The video antenna of a small drone stands at the tail, where crashes hit it. It needs a holder that gives way and springs back.

- Two posts, 4 mm thick and 12 mm apart, stand below the top plate. Datum: midway between them, at the plate's underside, y to the rear.
- The antenna's stem is 3.8 mm thick and leans back 33 degrees through the point y 9.5, z -1.5. It ends 8 mm below that point.
- The stem's cable has a 3.5 mm plug, which must pass through first.
- Battery leads rise between the posts, within 2.4 mm of the middle. They lean back, and reach y 1.4 at the plate but only y -0.1 at 9.5 mm below it.
- Two optional 3 mm antenna tubes should point outward, rearward and a little up.
- It is fitted without tools. 3,000 a year.

TPU bends in a crash and also does the gripping, so there are no screws. Two sleeves with 3.85 mm bores stretch over the 4 mm posts. A 6.8 mm boss with a 3.65 mm bore stretches over the stem in the same way and holds it for 9.5 mm. The cable's plug just passes that bore, so the boss can stay closed.

The sleeves are 9.5 mm high and 6.6 mm across. That leaves 5.4 mm between them for the battery leads, and the body starts behind the leads, at y 2. Only the leaning boss comes further forward, to y 0.3 at its lower end, which is still 0.4 mm behind the leads there. Two six-sided ears have 3 mm holes, 4.2 mm deep, for the optional tubes.

At 3,000 a year I mould it in two halves and drill the slanting bores afterwards, which spares the mould its slanting cores. How hard it is to push on must be tested.

The model, in build123d:

```python
"""Antenna holder. Grips the video antenna in a boss; its two ears take the tubes of a receiver with whip antennas.

The brief's datum lies at (0, 42, 31) here; the axes run the same way.
"""

import math
from build123d import *

CAP_H = 2
PLATE_T = 4
POST_L = 25
PLATE_Z = CAP_H  # the drone's bottom plate stands on screw heads of this height
DECK_Z = PLATE_Z + PLATE_T
TOP_Z = DECK_Z + POST_L
TAIL_POST = (6, 42)
ANTENNA_ROOT, ANTENNA_LEAN = (0, 51.5, 29.5), 33
SLEEVE_D, HOLDER_H, HOLDER_W, HOLDER_FRONT, HOLDER_BACK = 6.6, 9.5, 9, 44, 53.5
BOSS_D, BOSS_PROUD, BOSS_L, BORE_LEAD = 6.8, 1.5, 14, 0.3
EAR_ROOT, EAR_WAY, EAR_L, EAR_D, EAR_HOLE = (3.5, 47.8, 25.3), (0.8, 0.5, 0.3), 6.2, 6.6, 3
SLEEVE_BORE = 3.85
STEM_BORE = 3.65


def flipped(points, side, end=1):
    return [(side * p[0], end * p[1], *p[2:]) for p in points]


def both_sides(half):
    return half + flipped(half, -1)[::-1]


def rounded(corners, radius=0):
    """The face of a polygon whose corners (x, y) or (x, y, radius) are rounded."""
    points, edges, ends = [Vector(c[0], c[1]) for c in corners], [], []
    for k, corner in enumerate(corners):
        r, p = corner[2] if len(corner) > 2 else radius, points[k]
        a, b = (points[k - 1] - p).normalized(), (points[(k + 1) % len(points)] - p).normalized()
        half = math.radians(a.get_angle(b)) / 2
        ends.append((p + a * (r / math.tan(half)), p + b * (r / math.tan(half))))
        if r:
            edges.append(Edge.make_three_point_arc(ends[-1][0], p + (a + b).normalized() * (r / math.sin(half) - r), ends[-1][1]))
    edges += [Edge.make_line(ends[k - 1][1], ends[k][0]) for k in range(len(ends))]
    face = Face(Wire(edges))
    return face if face.normal_at().Z > 0 else -face


ON_FLOOR = (Align.CENTER, Align.CENTER, Align.MIN)
UPWARD = Rot(X=180)  # a screw or hole that enters from below


def antenna_place():
    return Pos(ANTENNA_ROOT) * Rot(X=-ANTENNA_LEAN)


def ear_planes():
    return [Plane(origin=root, x_dir=(way[1], -way[0], 0), z_dir=way) for side in (1, -1) for root, way in [flipped([EAR_ROOT, EAR_WAY], side)]]


bored = True

low, (post_x, post_y), mouth = TOP_Z - HOLDER_H, TAIL_POST, Plane(antenna_place()).offset(BOSS_PROUD)
with BuildPart() as holder:
    with BuildSketch(Plane.XY.offset(low)):
        with Locations(*flipped([TAIL_POST], 1), *flipped([TAIL_POST], -1)):
            Circle(SLEEVE_D / 2)
        add(rounded(both_sides([(post_x + 2, HOLDER_FRONT, 0), (HOLDER_W / 2, HOLDER_BACK - 3, 3), (HOLDER_W / 2 - 2, HOLDER_BACK, 2)])))
    extrude(amount=HOLDER_H)
    with BuildSketch(*ear_planes()):
        RegularPolygon(EAR_D / 2, 6, rotation=30)
    extrude(amount=EAR_L)
    with Locations(antenna_place()):
        Box(HOLDER_W + 2, 12, 6, align=ON_FLOOR, mode=Mode.SUBTRACT)  # the slope that the boss stands on
    with BuildSketch(mouth):
        Circle(BOSS_D / 2)
    extrude(amount=-BOSS_L)
    split(bisect_by=Plane.XY.offset(low))
    with Locations(*[Pos(x, post_y, low) * UPWARD for x in (post_x, -post_x)]):
        CounterSinkHole(SLEEVE_BORE / 2, SLEEVE_BORE / 2 + BORE_LEAD, HOLDER_H, 90)
    if bored:
        with Locations(mouth):
            CounterSinkHole(STEM_BORE / 2, STEM_BORE / 2 + BORE_LEAD, BOSS_L, 90)
        with Locations(*[ear.offset(EAR_L) for ear in ear_planes()]):
            Hole(EAR_HOLE / 2, EAR_L - 2)

result = holder.part
```
